Cover one flank of the shoulder hinge on an arm support, so that sleeves, hair and swarf stay out. A matching cover closes the other flank, and the two are sewn together edge to edge at the mid-plane. 400 a year.

Datum: the hinge axis at the unit's mid-plane; x along the arm bar, y up with the bar level, z out to this flank.
- The hinge screw's head, 14 mm across, reaches z 19.9 at the datum.
- Two more screw heads reach z 19 at x 48 and 60, y −10.
- A pulley on the bar reaches y 23 at x 54.
- The housing rises out of the top. Its flank is at z 15.9 near y 45, where it is 36 long, from x −26 to 10 when it stands upright.
- A cloth band 17 mm wide, starting at x 86, wraps the bar, which is 25 wide and runs from y −18 to 12.5. This part is sewn to it.

The bar swings through about 210 degrees against the housing. The wearer must be able to peel the cover off the housing to reach a setting wheel.

The bar swings so far that a rigid shell would have to be huge or slotted. Cloth 1.5 mm thick simply folds where the bar closes on the housing, and it can be peeled back from the housing, where hook and loop holds it.

Where the bar swings away, the cloth must stretch as well. From the housing's front edge at y 45 to the bar's top at x 86 is 83 mm with the bar level, 133 mm with the bar in line below the housing, and 146 mm, round hinge and pulley, at the end of the swing 67 degrees further back. Trimmed level at y 45 all along, the cover would end at x 37 and have only 57 mm of cloth there, which would have to stretch to 2.6 times its length. So the cloth in front of the housing stays on. It rises to a ridge at x 26, y 53, and slopes back from there to the top edge at x 16, because the housing's round head juts forward above y 50. The edge stops 6 mm in front of the upright housing, which leans about that far forward when the bar is raised 7 degrees. This gives 84 mm, which is enough with the bar level and has to stretch by 74% at the end of the swing. The matching cover's designer is asked for the same top, as the two are sewn together along it. So the cloth has to be a polyester knit with elastane that stretches to twice its length both ways. Such a knit also takes its shape from a hot form.

The shape follows what is underneath. It is fullest at the hinge, 22.4 mm from the mid-plane outside, which leaves about 1 mm over the screw head. It stays near 22 mm past the two other screws, then tapers to 15.9 mm at x 90, where it laps over the band and is sewn down.

Above the hinge it draws in by about a fifth, so the trimmed edge at y 45 closes on the housing's flank. The rear end is rounded and closed.

In front of the housing and behind it, the top edge does not close by its shape alone. The opening is about 55 mm long inside and the housing only 36, so some 19 mm of it would gape, about 31 mm wide, and hair or a sleeve could reach the hinge. So the covers' common top edge, about 170 mm round, gets an elastic binding, 120 mm round when slack. It is sewn on stretched, once the two covers are joined. It draws the edge in to the housing's 136 mm, and gives when the cover is peeled back.

These curves run two ways, and flat panels would need darts and seams just where the cloth has to fold. So the piece is stretched over a form in one and then trimmed at the mid-plane, the top and the bar end.

CAD program (build123d, mm):

```python
"""Boot other half. Here z runs opposite to the brief's: this flank lies at negative z, with the hinge axis at x = y = 0 and the mid-plane at z = 0."""

import math
from bisect import bisect
from functools import cache
from itertools import accumulate
from build123d import *

WEB = 1.5
BOOT_TOP = 45  # the top edge, which gets an elastic binding
BOOT_FRONT = 18  # from here the cloth rises in front of the housing
BOOT_WAIST = 8
BOOT_NECK = 0.23
BOOT_ROWS = [(-41, -14, 62, 22), (-20, -23.5, 61, 22.3), (0, -27, 60, 22.4), (22, -26, 55, 22.2), (48, -23.5, 38, 22), (66, -22.5, 27, 22), (81, -21.3, 17, 16.5), (90, -21.1, 15.9, 15.9)]  # x, bottom, top, half width


def sin(angle):
    return math.sin(math.radians(angle))


def cos(angle):
    return math.cos(math.radians(angle))


def section(x, y0, y1, half, wall, power=5.5):
    """Half a full oval across x, standing on z = 0 and drawn in towards the boot's neck."""
    fine = []
    for k in range(401):
        y = (y0 + y1) / 2 + (y1 - y0) / 2 * math.copysign(abs(cos(0.45 * k)) ** (2 / power), cos(0.45 * k))
        drawn_in = 1 - BOOT_NECK * sin(90 * min(max((y - BOOT_WAIST) / (BOOT_TOP + 8 - BOOT_WAIST), 0), 1)) ** 2
        fine.append(Vector(x, y, ((half + wall) * drawn_in - wall) * sin(0.45 * k) ** (2 / power) if 0 < k < 400 else 0))
    run = [0, *accumulate((b - a).length for a, b in zip(fine, fine[1:]))]
    spots = [(bisect(run, s := run[-1] * k / 16) - 1, s) for k in range(1, 16)]
    points = [fine[0], *(fine[i] + (fine[i + 1] - fine[i]) * ((s - run[i]) / (run[i + 1] - run[i])) for i, s in spots), fine[-1]]
    return Edge.make_spline(points, [Vector(0, 0, way * run[-1] / 16) for way in (1, -1)], parameters=list(range(17)), scale=False)


def even(rows, count=26):
    """Rows at even steps, on curves that pass through the given ones and never overshoot them."""
    steps = [math.hypot(b[0] - a[0], max(abs(v - u) for u, v in zip(a[1:], b[1:]))) for a, b in zip(rows, rows[1:])]
    rates = [[(v - u) / h for u, v in zip(a, b)] for a, b, h in zip(rows, rows[1:], steps)]
    slopes = [rates[0], *([2 * p * q / (p + q) if p * q > 0 else 0 for p, q in zip(a, b)] for a, b in zip(rates, rates[1:])), rates[-1]]
    out = []
    for i in range(count):
        s, k = i * sum(steps) / (count - 1), 0
        while k < len(steps) - 1 and s > steps[k]:
            s, k = s - steps[k], k + 1
        t, h = s / steps[k], steps[k]
        out.append([(1 + 2 * t) * (1 - t) ** 2 * a + t * (1 - t) ** 2 * h * p + t * t * (3 - 2 * t) * b + t * t * (t - 1) * h * q for a, b, p, q in zip(rows[k], rows[k + 1], slopes[k], slopes[k + 1])])
    return out


def pillow(rows, wall=0, below=0, past=0, edge=9):
    """A half body along x through the rows, rounded off at its start; with wall, the room inside it. It reaches below z = 0 and past its open end."""
    rate = lambda k, i: (rows[min(k + 1, len(rows) - 1)][i] - rows[max(k - 1, 0)][i]) / (rows[min(k + 1, len(rows) - 1)][0] - rows[max(k - 1, 0)][0])
    rows = [(r[0], *(r[i] + way * wall * math.hypot(1, rate(k, i) * (k < len(rows) - 1)) for i, way in ((1, 1), (2, -1), (3, -1)))) for k, r in enumerate(rows)]
    nose, r = [], edge - wall
    for angle in (15, 35, 55, 75):
        part, inset = (wall + r * (1 - cos(angle))) / (rows[1][0] - rows[0][0]), r * (1 - sin(angle))
        nose.append([a + (b - a) * part + way * inset for a, b, way in zip(*rows[:2], (0, 1, -1, -1))])
    rows = even(nose + rows[1:])
    rows[-1][0] += past
    ribs = []
    for x, y0, y1, half in rows:
        foot = [(x, y0, 0), (x, y0, -below), (x, y1, -below), (x, y1, 0)] if below else [(x, y0, 0), (x, y1, 0)]
        ribs.append(Wire([section(x, y0, y1, half, wall), *(Edge.make_line(a, b) for a, b in zip(foot, foot[1:]))]))
    return Solid.make_loft(ribs)


@cache
def make_boot_half():
    room = pillow(BOOT_ROWS, WEB, below=1, past=1)
    skin = pillow(BOOT_ROWS)
    with BuildPart() as inside:
        add(room)
        with Locations(Pos(BOOT_FRONT, BOOT_TOP - math.sqrt(2) * WEB) * Rot(0, 0, 45)):  # leaves the cloth that slopes back to the housing
            Box(100, 100, 100, align=(Align.MIN, Align.MIN, Align.CENTER), mode=Mode.SUBTRACT)
    with BuildPart() as boot:
        add(skin)
        add(inside.part, mode=Mode.SUBTRACT)
        with BuildSketch(Plane.XY.offset(-1)):  # the top is trimmed level round the housing, and follows the slope in front of it
            add(Face(Wire.make_polygon([(-50, BOOT_TOP), (BOOT_FRONT, BOOT_TOP), (BOOT_FRONT + 50, BOOT_TOP + 50), (-50, BOOT_TOP + 50)])))
        extrude(amount=50, mode=Mode.SUBTRACT)
    return boot.part


piece = make_boot_half()

result = mirror(piece, Plane.XY)
```
